- Closes the open ends of a cabinet's front posts and hides their sharp edges.
- Post: folded 1.52 sheet, 40 x 40 outside, corners about 3 in radius. The corner between the full wall and the mouth is not bent: the sheet ends there, square and sharp. One corner is cut by a 17 mm bevel.
- Seen from the bevelled corner, the two far sides differ: one is a full wall, the other has a mouth 26 wide. Left and right posts are mirror images.
- The full wall has a window 10 wide and 5 high, its centre 12 from the post's end and on the wall's middle.
- Fitted by hand after painting, without tools or glue; it must not fall out.
- No load but knocks. Indoors, black.
- Four per cabinet, 12,000 a year; one part for both hands is wanted.

At 12,000 a year a moulded part pays, and ABS is tough enough for knocks and springs into place.

The post's outline is symmetrical about the diagonal through its bevel. A cap turned by 90° therefore fits the opposite hand. It has two barbs, one for each position: one snaps into the window while the other stands idle in the mouth.

Each barb is 6 wide and 0.8 proud. Its shoulder is 10 from the seat, 0.5 past the window's near edge, and a ramp leads it in.

The spigot is hollow, 14 deep and 0.1 clear of the post's inside at its root. The round at its outer foot is only 0.1, to fit that gap. The inner foot has 0.45, which outside would meet the sheet's edge and hold the lid about 0.16 off the post. Draft of 1° leaves walls of about 1.6 to 2.0. The lid is 2.5 thick and overhangs the post's sides by 0.5, which covers the sheet's edge. Its corners are rounded to 3.5 to follow the post's, except one. Where the full wall ends at the mouth the post is square, and a lid rounded to 3.5 would let the sheet's sharp corner stick out by 0.75. That corner of the lid is rounded to only 1.2 and covers the sheet by 0.2; it must stay above the 1 mm round along the lid's outer edge. It lies on the diagonal, so it serves both hands. The mould needs a slide under each barb.

The model, in OpenSCAD:

```openscad
// Post cap.

$fn = 96;

T = 1.52;
BEND_R = 1.5;
POST = 40;
BEVEL = 17;
CAP_T = 2.5;
POST_OUTLINE = [[-POST / 2, POST / 2], [-POST / 2, -POST / 2], [POST / 2 - BEVEL, -POST / 2], [POST / 2, BEVEL - POST / 2], [POST / 2, POST / 2]];
CAP_RIM = 0.5;
CAP_WALL = 1.8;
CAP_DEEP = 14;
CAP_PLAY = 0.1;
CAP_CORNER = 1.2;  // the lid's corner over the sheet's square end
BARB = 0.8;
BARB_W = 6;
BARB_Z = 10;
BARB_TURNS = [0, -90];  // one barb for each hand of post

RIM_R = 1;  // rounding of the lid's outer face
TAPER = 1;
DRAFT = CAP_DEEP * tan(TAPER);
FOOT_STEPS = 8;
eps = 0.01;

// the post's outline with its bends, moved inwards
module outline(inset = 0) {
    offset(r = BEND_R + T - inset)
        offset(delta = -BEND_R - T)
            polygon(POST_OUTLINE);
}

// the lid follows the post's bends, but stays nearly square where the sheet ends
module rim_outline(inset = 0) {
    corner = POST / 2 + CAP_RIM - CAP_CORNER;
    hull() {
        outline(inset - CAP_RIM);
        translate([-corner, corner]) circle(r = CAP_CORNER - inset);
    }
}

module rim() {
    hull()
        for (i = [0 : $fn / 4]) {
            a = i * 360 / $fn;
            z = RIM_R * (1 - sin(a)) - CAP_T;
            translate([0, 0, z])
                linear_extrude(-z)
                    rim_outline(RIM_R * (1 - cos(a)));
        }
}

// fillet between the lid's seat and a drafted wall: [distance from the wall's foot, height]
function foot(r) = [
    for (i = [0 : FOOT_STEPS])
        let (a = i * (90 - TAPER) / FOOT_STEPS)
        [r * (tan(45 - TAPER / 2) - sin(a)), r * (1 - cos(a))]
];

// round the foot of the spigot wall, outside by no more than its gap to the post
module spigot() {
    inset = T + CAP_PLAY;
    layers = concat(
        [for (p = foot(CAP_PLAY)) [inset - p[0], p[1]]],
        [[inset + DRAFT, CAP_DEEP]]
    );
    // each layer reaches down into the lid
    for (i = [0 : len(layers) - 2])
        hull()
            for (layer = [layers[i], layers[i + 1]])
                translate([0, 0, -CAP_T / 2])
                    linear_extrude(layer[1] + CAP_T / 2)
                        outline(layer[0]);
}

// the hollow lies deeper than the bend radius, so its corners are sharp
module hollow() {
    inset = T + CAP_PLAY + CAP_WALL;
    layers = concat(
        [for (p = foot(CAP_WALL / 4)) [inset + DRAFT + p[0], p[1]]],
        [[inset, CAP_DEEP]]
    );
    hull()
        for (layer = layers)
            translate([0, 0, layer[1]])
                linear_extrude(CAP_DEEP + eps - layer[1])
                    offset(delta = -layer[0])
                        polygon(POST_OUTLINE);
}

module barb() {
    translate([T - POST / 2, 0, 0])
        rotate([90, 0, 0])
            linear_extrude(BARB_W, center = true)
                polygon([[-BARB, BARB_Z], [1, BARB_Z], [1, CAP_DEEP], [0.5, CAP_DEEP], [-BARB, BARB_Z + 0.5]]);
}

module cap() {
    difference() {
        union() {
            rim();
            spigot();
        }
        hollow();
    }
    for (turn = BARB_TURNS)
        rotate([0, 0, turn]) barb();
}

cap();
```
